Two uprights carry screen, arms and head of a lobby robot; 1,000 are needed a year. Each stands on a deck (z = 0) and ends under a neck plate at z = 992 mm. Both plates have 5.5 mm holes 15 mm ahead of and behind the centre.

Brackets bear on its two side faces, 20 mm apart, with holes in the same two rows: both rows at z = 45, 130, 789 and 972, the front row only at 490 and 710. On the rear face, 20 mm behind the centre, brackets have central holes at z = 370, 430, 760 and 820. All screws are M5. A visitor's push puts 15 N on each upright at z = 946, fore and aft. Leads must run up alongside it, indoors.

Every bracket takes its height from this piece, so I want fixed holes rather than sliding nuts. An extruded I section in 6063-T6 is sawn to 992 mm, then drilled and tapped in a jig that stops on its foot.

The section is 20 by 40 mm, deep in the direction of the push. Its flanges are 10 mm thick, so both screw rows run through solid metal, and the 6 mm web leaves a groove on each side for leads. With I = 97,300 mm⁴, 15 N at 946 mm bends it by 0.6 mm. Through a pair of cross holes the stress stays under 6 MPa.

The end threads are 11 mm deep, and their drill points stop short of the cross hole at 972 mm. The rear threads are 9.5 mm deep; their drill runs on into the web, which is wider than the drill.

The part in CadQuery (millimetres):

```python
"""Post."""

import cadquery as cq

SIDES = (1, -1)
WAIST_Z = 252
CRADLE_SCREWS_Z = (745, 965)
HATCH_Z = (625, 1075)
SHOULDER_Z = 1168
DECK_T = 3
WAIST_TOP = WAIST_Z + DECK_T
POST_Y = -34
POST_W = 20
POST_D = 40
POST_TOP = 1247
POST_FLANGE, POST_WEB, POST_ROOT, POST_EDGE, POST_THREAD, POST_BACK_THREAD = 10, 6, 3, 0.5, 11, 9.5  # an I section, tapped M5
POST_PITCH = POST_D - POST_FLANGE
SHOULDER_BRACKET = (-43, 108)
SHOULDER_FOOT = 25
GUSSET_SCREWS_Z = (45, 130)
TRAY_Z = 850
TRAY_SCREWS_Z = 330


def drill(plane, points, diameter, depth=12):
    """Holes square to a plane, as deep to both sides of it."""
    return cq.Workplane(plane).pushPoints(points).circle(diameter / 2).extrude(depth, both=True)


def blind(place, diameter, depth):
    """A drilled hole along z of a place, ending in the drill's point."""
    tip = cq.Solid.makeCone(diameter / 2, 0, 0.3 * diameter, place.toWorldCoords((0, 0, depth)), place.zDir)
    return drill(place, [(0, 0)], diameter, depth).union(cq.Workplane(obj=tip))


POST_ROWS = (POST_Y - POST_PITCH / 2, POST_Y + POST_PITCH / 2)
GUSSET_TAPS = [(y, WAIST_TOP + z) for y in POST_ROWS for z in GUSSET_SCREWS_Z]
CRADLE_TAPS = [(POST_ROWS[0], z) for z in CRADLE_SCREWS_Z]
SHOULDER_TAPS = [(y, SHOULDER_Z - x) for y in POST_ROWS for x in (SHOULDER_BRACKET[0] - SHOULDER_FOOT + 9, SHOULDER_BRACKET[1] + SHOULDER_FOOT - 9)]
TRAY_TAPS = [TRAY_Z + side * TRAY_SCREWS_Z / 2 for side in SIDES]

POST_L = POST_TOP - WAIST_TOP
POST_CROSS_TAPS = [(y - POST_Y, z - WAIST_TOP) for y, z in GUSSET_TAPS + CRADLE_TAPS + SHOULDER_TAPS]
POST_BLIND_TAPS = [*(((0, y - POST_Y, z), (0, 0, way), POST_THREAD) for z, way in ((0, 1), (POST_L, -1)) for y in POST_ROWS),
                   *(((0, POST_D / 2, z - WAIST_TOP), (0, -1, 0), POST_BACK_THREAD) for z in sorted([*TRAY_TAPS, *HATCH_Z]))]
TAP_DRILL = {3: 2.5, 4: 3.3, 5: 4.2, 6: 5}
PITCH = {2.5: 0.45, 3: 0.5, 4: 0.7, 5: 0.8, 6: 1, 8: 1.25, 16: 1, 22: 1.5, 25: 1.5}

windows = (
    cq.Workplane("XY")
    .pushPoints([(side * (POST_W + POST_WEB) / 2, 0) for side in SIDES])
    .rect(POST_W, POST_D - 2 * POST_FLANGE)
    .extrude(POST_L)
)
post = (
    cq.Workplane("XY")
    .rect(POST_W, POST_D)
    .extrude(POST_L)
    .cut(windows)
    .edges("|Z").filter(lambda edge: abs(edge.Center().x) < POST_W / 2 - 0.1)
    .fillet(POST_ROOT)
    .edges("|Z").filter(lambda edge: abs(edge.Center().x) > POST_W / 2 - 0.1)
    .fillet(POST_EDGE)
    .cut(drill("YZ", POST_CROSS_TAPS, 5))
)
for point, way, depth in POST_BLIND_TAPS:
    place = cq.Plane(origin=point, normal=way)
    post = post.cut(drill(place, [(0, 0)], 5, depth))
    post = post.cut(blind(place, TAP_DRILL[5], depth + 3 * PITCH[5]))

result = post
```
